A plain bearing is wanted for the rear end of a small motor's shaft. It gets no service after assembly, so it must hold its own oil.

Measured inward from the closed end of the boss that it sits in: the boss bore is 6.2 mm, within 0.021 either way, and ends in a 4.8 mm mouth. It is straight to 1.8 in, then opens on a 1.1 radius. The shaft's journal is 2.29 mm. A thrust washer, 5 mm across with a 2.4 bore, runs against the bearing's inner end; at mid-play its face is 3.15 in. The bearing goes in from that side and must hold by itself.

The shaft turns at up to 20,200 rpm either way with 1 N of side load. Keep oil from creeping out along the shaft where you can. We will use 2,000,000 a year.

Light load and high speed suit porous bronze, pressed, sintered and filled with oil. Over the 2.4 mm that carries, 1 N is 0.18 MPa; at 2.4 m/s that makes 0.44 MPa m/s, which is modest.

The outside is 6.25 mm, a nominal grip of 0.05. With the bush held to 0.013 either way, the grip stays between 0.016 and 0.084, so it neither falls out nor splits. The boss grips 1.5 mm of its length, from the outer chamfer to where the bore opens; that rounded entry leads in the square shoulder behind the chamfer. The bore is 2.305, for 0.015 of play. A pin sizes it as the bush is pressed in; cutting it would close the pores.

The bush is 3 mm long. Its inner face is flat where the washer runs, with 11.6 mm² of contact. The outer face has a well, 4.2 across and 0.3 deep, that catches oil at the shaft. The 0.3 chamfers end in 0.15 lands, because a sharp-edged punch would chip.

The part in CadQuery (millimetres):

```python
"""Rear bush."""

import cadquery as cq

LEAD_IN = 0.3
WALL = 0.9
SHAFT_D = 2.3
SHAFT_UNDER = 0.01
REAR_BUSH_L = 3
BUSH_LAND = 0.15
BUSH_GRIP = 0.05
BUSH_PLAY = 0.015  # on the journal; the bore is sized last, by the pin that the bush is pressed in over
WELL_D, WELL_DEPTH = 4.2, 0.3  # the oil well in a bush's outer face
REAR_BOSS_D = 8
REAR_BOSS_BORE = REAR_BOSS_D - 2 * WALL
JOURNAL_D = SHAFT_D - SHAFT_UNDER
BUSH_BORE = JOURNAL_D + BUSH_PLAY


def turned(corners):
    """A body of revolution about z from corners (radius, z)."""
    return cq.Workplane("XZ").polyline(corners).close().revolve(360, (0, 0), (0, 1))


def bush_section(seat, length):
    """The outer and the inner end of a bush. Its chamfers end in a land, so that the punches have no feather edge."""
    r, bore = (seat + BUSH_GRIP) / 2, BUSH_BORE / 2
    face = r - LEAD_IN - BUSH_LAND
    outer_end = [(bore, WELL_DEPTH), (WELL_D / 2 - WELL_DEPTH, WELL_DEPTH), (WELL_D / 2, 0), (face, 0), (r - BUSH_LAND, LEAD_IN), (r, LEAD_IN)]
    inner_end = [(r, length - LEAD_IN), (r - BUSH_LAND, length - LEAD_IN), (face, length),
                 (bore + BUSH_LAND + LEAD_IN, length), (bore + BUSH_LAND, length - LEAD_IN), (bore, length - LEAD_IN)]
    return outer_end, inner_end


outer_end, inner_end = bush_section(REAR_BOSS_BORE, REAR_BUSH_L)

result = turned(outer_end + inner_end)
```
